Background: a toddler's prosthetic hand has two fixed fingers and one driven thumb. This is its rigid body. x runs from the wrist seam toward the elbow, so the hand is at negative x; y is toward the thumb, z up.

- Wrist: bonded in a 32 mm bore, 6 mm deep, with a key 3 mm wide at the bottom.
- Thumb: turns 50 degrees on a 4 x 30 mm pin along y at x = -25, z = -5. Its hub is 14 mm across, from y = -4 to 15. A round heel of 12 mm radius fills the palm side. A stop horn of 15.5 mm radius, 9 mm wide, at y = 6.5 to 13.5, leans 58 degrees toward the elbow when shut and 8 when open.
- Pusher: a 9 mm rod on the axis moves 8.1 mm, with up to 30 N of side force if the thumb is held. An 18 mm spring round it presses on the hand at x = -4 with 27 N.
- A link 3 mm thick joins the rod to a lever on the thumb, 8 mm wide and 10 mm long. The link comes in with the rod, from the elbow's side; then a 2 x 8 mm pin goes in along y from the little finger's side, at x = -22.4, z = 4.7 with the thumb shut.
- A soft pad with two more fingers is bonded along the little finger's side and under the palm, and ends in the fingertips at x = -65, z = -10.
- 90 N on the thumb, 33 mm from its pin. Baths. 40 a year.

The hand needs a free outside and a crowded inside, so it is sintered in PA12. Only the fits are cut afterwards: both pin seats are drilled and reamed in one pass, and the guide is drilled.

The guide is 17 mm long with a 9.3 mm bore and runs on inside the spring, so it takes no extra length. A slot along its top lets the link in at a slant, up to the thumb's lever; in use the link swings within the bore.

The pin is pressed into two cheeks about 5 mm thick. Forced shut, the horn meets the hand only outside the heel's window, about 13 mm from the pin. With 90 N at 33 mm it pushes back with about 230 N, and the thumb-side seat bears some 10 MPa. Forced wide open, it bears from the hub outward, about 10 mm from the pin: it pushes back with about 300 N, and the thumb-side seat bears some 12 MPa. A ball of 7 mm radius thickens the hand round that seat.

The palm's window follows the round heel with 0.35 mm of play, so no gap opens or closes on small fingers. The ends of the horn's pocket are the stops: wide open, and 4 degrees past shut. The spigot has a slot for the key, and a 2.5 mm drain empties the hollow.

CAD program (FreeCAD, mm):

```python
"""Hand."""

import math
import FreeCAD as App
import Part
from FreeCAD import Vector

WALL = 2
GLUE = 0.15
PLAY = 0.35  # each side of a sliding or swinging piece
LEAD_IN = 0.5
KEY_W, KEY_H = 3, 1.2  # clocks the hand in the forearm
DRAIN_D = 2.5
HAND_DRAIN_X = -4.5
WRIST_R = 18
WRIST_SPIGOT_L = 6
WRIST_SPIGOT_T = 2.6
HAND_ROWS = [
    (0, 0, 0, -WRIST_R, WRIST_R, WRIST_R, WRIST_R, 2, 0, 0, 0),
    (-6, 0, 0, -18.1, 17.5, 17.1, 17.9, 2.03, 0, 0, 0),
    (-12, 0.4, 0, -18.5, 18, 16, 17.7, 2.13, 0, 0.01, 0),
    (-18, 1.5, 0, -19, 19.8, 14.8, 17.3, 2.3, 0.01, 0.04, 0),
    (-24, 3, 0, -19, 21.6, 13.6, 16.6, 2.45, 0.03, 0.1, 0),
    (-30, 5.7, 0, -17.7, 22.4, 11.8, 14, 2.45, 0.08, 0.2, 0),
    (-36, 8.9, 2, -13, 22.8, 9.6, 9.8, 2.45, 0.13, 0.2, 0),
    (-42, 10.8, 10, -5.3, 22.9, 7.6, 7.2, 2.5, 0.1, 0.07, 0.15),
    (-48.3, 10, 24, -0.8, 22.8, 6.3, 6.2, 2.6, 0.04, 0, 0.6),
    (-54.3, 6.5, 38, 0, 22.5, 5.8, 5.8, 2.6, 0.03, 0, 0.9),
    (-59.7, 1.7, 51, 0.3, 22.3, 5.6, 5.6, 2.6, 0.04, 0, 1),
    (-63.4, -2.9, 66, 0.6, 22, 5.4, 5.4, 2.6, 0.05, 0, 1),
    (-65, -6.5, 80, 0.8, 21.8, 5.2, 5.2, 2.6, 0.05, 0, 1),
    (-65.5, -9.8, 90, 1, 21.6, 4.9, 4.9, 2.6, 0.05, 0, 1),
]
HAND_SECTIONS = 16
OVAL_POINTS = 16
SECTION_POINTS = 48
LOBE_AT, GROOVE_BLEND = 0.47, 0.1
PAD_EDGE = [(-9, -24), (-12.3, -18.4), (-15, -16.4), (-20.4, -13.8), (-25.1, -10.6), (-31.6, -7), (-37.2, -4.6), (-42, -2.9), (-48, -1.6)]
PAD_BED = [(-13.5, -25), (-15, -13), (-18.5, -10), (-24, -9.1), (-27.5, -7.6), (-30, -3.6), (-33, 0.4), (-36, 3.8), (-39, 6.5), (-42, 8.5), (-45, 9.4), (-48.5, 8.8), (-54, 5.6), (-59, 1), (-62.6, -4.3), (-64, -9)]
PALM_ROOM_ROWS = [(-2.5, 0, 0, 0, 31, 30.5), (-7, 0.2, 0, 0, 30.4, 29.8), (-12, 1, 1, 0, 29.5, 26.5), (-19, 3.2, 3.3, 0, 27.5, 21.5), (-27, 6.3, 5, 0, 25, 19.5), (-33, 8.5, 8.8, 0, 22, 13.5), (-39, 10, 12.3, 0, 17, 7)]
PIVOT_X, PIVOT_Z = -25, -5
PIVOT = Vector(PIVOT_X, 0, PIVOT_Z)
THUMB_ANGLE, THUMB_RANGE, OVERTRAVEL = 225, 50, 4
WAY_IN = 240
HUB_R, HUB_Y = 7, (-4, 15)
HEEL_R, HEEL_ANGLES, HEEL_EDGE_R, LIP_ANGLE, SCOOP_SLOPE = 12, (238, 372), 4, 323, 35
SHROUD_X = -11
SHROUD_Z = -7.5
HORN_R = 15.5
HORN_W = 9
HORN_Y = (6.5, 13.5)
HORN_LEAN = 8
THUMB_PIN_D, THUMB_PIN_L, THUMB_PIN_END, CHEEK_R, SPOT_D = 4, 30, 20.7, 4.5, 5
KNUCKLE_Y, KNUCKLE_R = 15.5, 7  # the ball of the thumb carries the pin's far end
LEVER, LEVER_LEAN, LEVER_W, EYE_R, LEVER_ROOM = 10, 15, 8, 3, 1  # the rod's push turns the thumb as if on an arm of 10.2 mm when shut, 9.1 at 30 degrees and 7.4 wide open
LINK_T = 3
LINK_R = 2.5
PIN_PRESS = 0.05
PIN_WAY_D, PIN_BOSS_D, PIN_STOP_X = 2.2, 6, (-27, -19.5)  # with the pusher held in by a jig, a bore leads the link pin right up to the fork, and a wall behind the fork stops it
LINK_DRIFT_D, THUMB_DRIFT_D = 1.5, 2.5  # on the thumb's side: for the drift that lines the eyes up, or drives a pin out
GUIDE_BORE = 9.3
GUIDE_D = 13
GUIDE_X = (-6.5, 10.5)
SPRING_SEAT_X, SPRING_POCKET_D = -4, 18.8
PILOT_D = 15


def lever_pin(opening):
    a = math.radians(LEVER_LEAN - opening)
    return PIVOT + Vector(LEVER * math.sin(a), 0, LEVER * math.cos(a))


FORK_Y = LINK_T / 2 + PLAY


def across(x, z, tilt, y=0):
    """A plane across the limb; with a positive tilt the limb falls toward the fingers."""
    a = math.radians(tilt)
    turn = App.Rotation(Vector(0, 1, 0), Vector(-math.sin(a), 0, math.cos(a)), Vector(math.cos(a), 0, math.sin(a)), "ZXY")
    return App.Placement(Vector(x, y, z), turn)


def side(wire, near, far):
    """The side view's outline, drawn at y = 0, as a body from y = near to far."""
    return Part.Face(wire).extrude(Vector(0, far - near, 0)).translated(Vector(0, near, 0))


def polygon(*points):
    return Part.makePolygon([*points, points[0]])


def rod(place, radius, near, far):
    return Part.makeCylinder(radius, far - near, place + Vector(0, near, 0), Vector(0, 1, 0))


def ring(plane, points):
    curve = Part.BSplineCurve()
    curve.interpolate(Points=[plane.multVec(Vector(u, v, 0)) for u, v in points], PeriodicFlag=True, Parameters=[float(k) for k in range(len(points) + 1)])
    return Part.Wire([curve.toShape()])


def oval_loft(rows):
    """A smooth body through ovals (x, y, z, tilt, width, height)."""
    turns = [k * math.tau / OVAL_POINTS for k in range(OVAL_POINTS)]
    return Part.makeLoft([ring(across(x, z, tilt, y), [(width / 2 * math.sin(t), -height / 2 * math.cos(t)) for t in turns]) for x, y, z, tilt, width, height in rows], True, False, False, 8)


def even(rows, count, places):
    """Rows at even steps, on curves through the given ones that never overshoot them."""
    steps = [math.dist(a[:places], b[:places]) for a, b in zip(rows, rows[1:])]
    rates = [[(v - u) / h for u, v in zip(a, b)] for a, b, h in zip(rows, rows[1:], steps)]
    slopes = [rates[0], *([2 * p * q / (p + q) if p * q > 0 else 0 for p, q in zip(a, b)] for a, b in zip(rates, rates[1:])), rates[-1]]
    out = []
    for i in range(count):
        s, k = i * sum(steps) / (count - 1), 0
        while k < len(steps) - 1 and s > steps[k]:
            s, k = s - steps[k], k + 1
        t, h = s / steps[k], steps[k]
        out.append([(1 + 2 * t) * (1 - t) ** 2 * a + t * (1 - t) ** 2 * h * p + t * t * (3 - 2 * t) * b + t * t * (t - 1) * h * q for a, b, p, q in zip(rows[k], rows[k + 1], slopes[k], slopes[k + 1])])
    return out


def turned(points, up=1):
    """The outline (x, r), revolved about the x axis; its seam is on top, or below with up = -1."""
    outline = polygon(*(Vector(x, 0, up * r) for x, r in points))
    return Part.Face(outline).revolve(Vector(0, 0, 0), Vector(1, 0, 0), 360)


def block(x, y, z):
    return Part.makeBox(x[1] - x[0], y[1] - y[0], z[1] - z[0], Vector(x[0], y[0], z[0]))


def wrist_key(grow=0):
    bore = WRIST_R - WALL
    return block((LEAD_IN - 2 * grow, WRIST_SPIGOT_L + 2 * grow), (-KEY_W / 2 - grow, KEY_W / 2 + grow), (-bore - 0.5, KEY_H + grow - bore))


def hand_section(x, z, tilt, y0, y1, above, below, fullness, rise, ball, groove):
    """A full oval that turns into two joined fingers as the groove deepens."""
    points = []
    for k in range(SECTION_POINTS):
        c, s = math.cos(k * math.tau / SECTION_POINTS), math.sin(k * math.tau / SECTION_POINTS)
        oval = (abs(c) ** fullness + abs(s) ** fullness) ** (-1 / fullness)
        u, v = c * oval, s * oval
        lobe = (math.hypot(u, GROOVE_BLEND) - LOBE_AT) / (math.hypot(1, GROOVE_BLEND) - LOBE_AT)
        v += groove * (math.copysign(math.sqrt(max(1 - lobe**2, 0)), s) - v)
        points.append(((y0 + y1 + u * (y1 - y0)) / 2, v * (above * (1 + rise * u) if s > 0 else below * (1 + ball * u))))
    return ring(across(x, z, tilt), points)


def hand_body():
    return Part.makeLoft([hand_section(*row) for row in even(HAND_ROWS, HAND_SECTIONS, 2)], True, False, False, 8)


def pad_outline(points, end):
    """A curve through the points, closed by straight lines around x = end."""
    curve = Part.BSplineCurve()
    curve.interpolate(points)
    first, last = points[0], points[-1]
    lines = Part.makePolygon([last, Vector(end, last.y, last.z), Vector(end, first.y, first.z), first])
    return Part.Wire([curve.toShape(), *lines.Edges])


def pad_zone():
    """What is rubber: the little finger's side of the hand, and a layer under palm and fingers."""
    edge = Part.Face(pad_outline([Vector(x, y, -30) for x, y in PAD_EDGE], -75)).extrude(Vector(0, 0, 60))
    bed = side(pad_outline([Vector(x, 0, z) for x, z in PAD_BED], -73), -22, 26)
    return edge.fuse(bed)


def about_pivot(radius, angle):
    a = math.radians(angle)
    return PIVOT + Vector(radius * math.cos(a), 0, radius * math.sin(a))


def rounded(points, radius, near, far):
    """The room that a round sweeps around a convex, counter-clockwise outline, or along a line."""
    count = len(points)
    ways = [(points[(k + 1) % count] - points[k]).normalize() for k in range(count)]
    outward = [Vector(way.z, 0, -way.x) * radius for way in ways]
    edges = []
    for k, point in enumerate(points):
        middle = (ways[k - 1] - ways[k]).normalize() * radius
        edges.append(Part.Arc(point + outward[k - 1], point + middle, point + outward[k]).toShape())
        edges.append(Part.LineSegment(point + outward[k], points[(k + 1) % count] + outward[k]).toShape())
    return side(Part.Wire(edges), near, far)


def lane(left, right, angle, near, far):
    """A straight way from the pivot out of the hand at that angle."""
    out = about_pivot(2 * HEEL_R, angle) - PIVOT
    a, b = about_pivot(right, angle - 90), about_pivot(left, angle + 90)
    return side(polygon(a, a + out, b + out, b), near, far)


def heel(start, end, grow=0):
    """The thumb's heel between two angles, with its outer edge rounded."""
    near, far = FORK_Y - grow, HUB_Y[1] + grow
    radius, edge_r = HEEL_R + grow, HEEL_EDGE_R + grow
    bend = edge_r * (1 - math.sqrt(0.5))

    def at(y, r):
        return about_pivot(r, start) + Vector(0, y, 0)

    lines = Part.makePolygon([at(far - edge_r, radius), at(near, radius), at(near, 0), at(far, 0), at(far, radius - edge_r)])
    arc = Part.Arc(at(far, radius - edge_r), at(far - bend, radius - bend), at(far - edge_r, radius))
    return Part.Face(Part.Wire([*lines.Edges, arc.toShape()])).revolve(PIVOT, Vector(0, -1, 0), end - start)


def thumb_window(far):
    """The room that hub, heel and thumb sweep, their way in, and the scoop behind the heel's lip."""
    near, lip = FORK_Y - PLAY, about_pivot(HEEL_R + PLAY, LIP_ANGLE)
    slope = math.radians(SCOOP_SLOPE)
    scoop = lip + Vector(HEEL_R * math.cos(slope), 0, -HEEL_R * math.sin(slope))
    return [
        rounded([PIVOT, about_pivot(2 * HUB_R, WAY_IN)], HUB_R + PLAY, HUB_Y[0] - PLAY, far),
        lane(HUB_R + PLAY, HUB_R + PLAY, THUMB_ANGLE - OVERTRAVEL, near, far),
        heel(THUMB_ANGLE, HEEL_ANGLES[1] + THUMB_RANGE + OVERTRAVEL / 2, PLAY),
        side(polygon(PIVOT, about_pivot(2 * HEEL_R, THUMB_ANGLE), scoop, lip), near, far),
        lane(HEEL_R + PLAY, 0, WAY_IN, near, far),
    ]


def horn_point(across_it, along_it, opening):
    """A point of the horn, which stands nearly upright when the thumb is wide open."""
    a = math.radians(opening - THUMB_RANGE - HORN_LEAN)
    return PIVOT + Vector(across_it * math.cos(a) - along_it * math.sin(a), 0, across_it * math.sin(a) + along_it * math.cos(a))


def horn_pocket():
    """Its two ends are the thumb's stops."""
    near, far = HORN_Y[0] - PLAY, HORN_Y[1] + PLAY
    outline = polygon(horn_point(-HORN_W / 2, 0, THUMB_RANGE), horn_point(HORN_W / 2, 0, -OVERTRAVEL), horn_point(HORN_W / 2, 2 * HORN_R, -OVERTRAVEL), horn_point(-HORN_W / 2, 2 * HORN_R, THUMB_RANGE))
    return side(outline, near, far).common(rod(PIVOT, HORN_R + LEAD_IN, near, far))


spigot_r, guide_r, pocket_r = WRIST_R - WALL - GLUE, GUIDE_BORE / 2, SPRING_POCKET_D / 2
front, back = GUIDE_X
fork_y, far = LEVER_W / 2 + PLAY, HUB_Y[1] + PLAY

room = oval_loft(PALM_ROOM_ROWS)
for solid in (
    block((PIVOT_X - HUB_R - WALL, front - LEAD_IN), (HORN_Y[0], 30), (-20, 20)),
    block(PIN_STOP_X, (fork_y, 30), (0, 20)),
    block((PIVOT_X, SHROUD_X), (HUB_Y[0] - WALL, 30), (-20, SHROUD_Z)),
    turned([(front, 0), (front, pocket_r), (SPRING_SEAT_X - LEAD_IN, pocket_r + WALL), (0, pocket_r + WALL), (0, 0)]),
    rod(PIVOT, CHEEK_R, -25, 0),
    rod(lever_pin(0), PIN_BOSS_D / 2, -25, 0),
):
    room = room.cut(solid)
lever_room = rounded([PIVOT, lever_pin(-OVERTRAVEL), lever_pin(THUMB_RANGE / 2), lever_pin(THUMB_RANGE)], EYE_R + LEVER_ROOM, -fork_y, fork_y)
room = room.multiFuse([*thumb_window(far), horn_pocket(), lever_room])

hand = hand_body().cut(pad_zone())
knuckle = Part.makeSphere(KNUCKLE_R)
knuckle.Placement = App.Placement(Vector(PIVOT_X, KNUCKLE_Y, PIVOT_Z), App.Rotation(Vector(0, 0, 1), -90))
hand = hand.fuse(knuckle)
hand = hand.fuse(turned([(-1, 0), (-1, spigot_r), (WRIST_SPIGOT_L - LEAD_IN, spigot_r), (WRIST_SPIGOT_L, spigot_r - LEAD_IN), (WRIST_SPIGOT_L, spigot_r - WRIST_SPIGOT_T), (0, spigot_r - WRIST_SPIGOT_T), (0, 0)], -1))
hand = hand.cut(wrist_key(GLUE))
hand = hand.cut(room)
hand = hand.cut(turned([(SPRING_SEAT_X, 0), (SPRING_SEAT_X, pocket_r), (back, pocket_r), (back, 0)]))  # spring seat
hand = hand.fuse(turned([(SPRING_SEAT_X, 0), (SPRING_SEAT_X, PILOT_D / 2), (back - 1, GUIDE_D / 2), (back, GUIDE_D / 2 - LEAD_IN), (back, 0)]))  # the guide runs on inside the spring
hand = hand.cut(turned([(front - 1, 0), (front - 1, guide_r), (back - LEAD_IN, guide_r), (back, guide_r + LEAD_IN), (back, 0)]))
hand = hand.cut(block((front - 1, back), (-FORK_Y, FORK_Y), (0, lever_pin(0).z + LINK_R + LEAD_IN)))  # through this slot the link is led in at its slant, up to the lever's eye
hand = hand.cut(Part.makeCylinder(DRAIN_D / 2, 2 * WALL, Vector(HAND_DRAIN_X, 0, -WRIST_R)))
# Both pins go in from under the finger pad, and are driven out from the thumb's side
for y, place, diameter in ((THUMB_PIN_END, PIVOT, THUMB_PIN_D - PIN_PRESS), (THUMB_PIN_END - THUMB_PIN_L, PIVOT, SPOT_D), (30, PIVOT, THUMB_DRIFT_D),
                           (0, lever_pin(0), PIN_WAY_D), (30, lever_pin(0), LINK_DRIFT_D)):
    hand = hand.cut(rod(place, diameter / 2, y - 45, y))

result = hand.removeSplitter()
Part.show(result)
```
